- Holds the pivot pin of a rear swing arm under the chassis of an outdoor transport cart. Datum: the middle of the pin, which lies across the cart.
- Above: a steel cross tube with 3 mm walls. Its flat underside is 54 mm above the datum and reaches from 27 mm ahead to 3 mm behind it.
- Pin and shims together are 93.2 mm long. The pin alone is 92.2 mm; the shim at each end, 0.5 mm as drawn, is picked from 0.1 to 1 mm to suit the bracket as welded. An M10 bolt with a 20 mm washer enters each end from outside.
- The arm's tube, 36 mm across, turns between the pin's ends through 11 degrees. From 32 mm behind the datum the arm widens outward past the pin's outer end. Toward the cart's middle it carries a motor, 88 mm across, that lies across the cart beside the pin's inner end, its axis 65 mm from the datum.
- Load from the tyre, 110 mm outboard, 183 mm behind and 184 mm below the pin: 360 N sideways, 400 N fore and aft.
- Outdoors, wet and dirty.
- 40 a year.

The pin needs a support at each end and one common seat on the tube, so I bend a U from a single 4 mm S235 plate. Laser cutting and two bends need no special tool, and the steel welds to the tube.

The inside width is 93.2 mm, so the bolts clamp pin and shims without pulling the cheeks in. Bending and welding don't hold that width exactly; the picked shims make up the difference. The holes are 10.3 mm. Since the pin ties both cheeks together, each takes half of the 360 N side force: 180 N × 50 mm = 9 N m on a section 45 x 4 mm, about 75 MPa. Acting at the tyre, the side force also twists and tips the bracket, by 66 N m each. The cheeks, 97.2 mm apart, take each as a pair of 680 N forces in their own plane: fore and aft, 680 N × 50 mm = 34 N m adds 25 MPa, and up and down adds 4 MPa. That makes about 104 MPa. The fore-and-aft load acts in the cheeks' plane, where they are far stiffer, but 110 mm outboard it twists the bracket too, by 44 N m, or a pair of 450 N forces. With its own 200 N on each cheek, 650 N × 50 mm = 33 N m adds 24 MPa. Both loads together make about 128 MPa, 55% of S235's yield of 235 MPa.

The cheeks end 18 mm behind the pin. That leaves between 2 and 3 mm to the motor, and 14 mm to where the arm widens. Their lower corners have an 18 mm radius. The bracket is coated with the welded chassis.

The part in CadQuery (millimetres):

```python
"""Pivot bracket. Hangs under the cross tube; the origin is the middle of the rear arm's pin."""

import math
import cadquery as cq

CELL = 30
REAR_AXLE_X = 765
TYRE_D = 300
AXLE_Z = TYRE_D / 2
PLATE = 4
FRAME_UNDER = 298
CROSS_TUBE_X = 570
CROSS_TUBE_DEPTH = 60
CROSS_TUBE_UNDER = FRAME_UNDER - CROSS_TUBE_DEPTH
PIVOT_LENGTH = 90
PIVOT_HOLE = 10.3
PIVOT_SHIM, BUSH_ROOM = (10.5, 25, 0.5), 2.2  # bore, outside, thickness; two bush flanges and 0.2 of end play
PIN_LENGTH = PIVOT_LENGTH + BUSH_ROOM
PIVOT_GAP = PIN_LENGTH + 2 * PIVOT_SHIM[2]
ARM_LENGTH = 186
ARM_RISE = 10.5


def polar(radius, angle):
    return radius * math.cos(math.radians(angle)), radius * math.sin(math.radians(angle))


REAR_PIVOT_X, REAR_PIVOT_Z = REAR_AXLE_X - polar(ARM_LENGTH, ARM_RISE)[0], AXLE_Z + polar(ARM_LENGTH, ARM_RISE)[1]

cheek, top, radius = (PIVOT_GAP + PLATE) / 2, CROSS_TUBE_UNDER - REAR_PIVOT_Z, 18
front = CROSS_TUBE_X - CELL / 2 - REAR_PIVOT_X


def block(width, height, bend):
    """A block as long as the bracket, with its two upper long edges rounded."""
    return (
        cq.Workplane("XY", origin=(front, 0, -radius))
        .box(radius - front, width, height, centered=(False, True, False))
        .edges("|X and >Z")
        .fillet(bend)
    )


# the inside radius of the bends is one thickness
bracket = (
    block(2 * cheek + PLATE, top + radius, 2 * PLATE)
    .cut(block(PIVOT_GAP, top + radius - PLATE, PLATE))
    .edges("|Y and <Z")
    .fillet(radius)
    .cut(cq.Workplane("XZ").circle(PIVOT_HOLE / 2).extrude(cheek + PLATE, both=True))
)

result = bracket
```
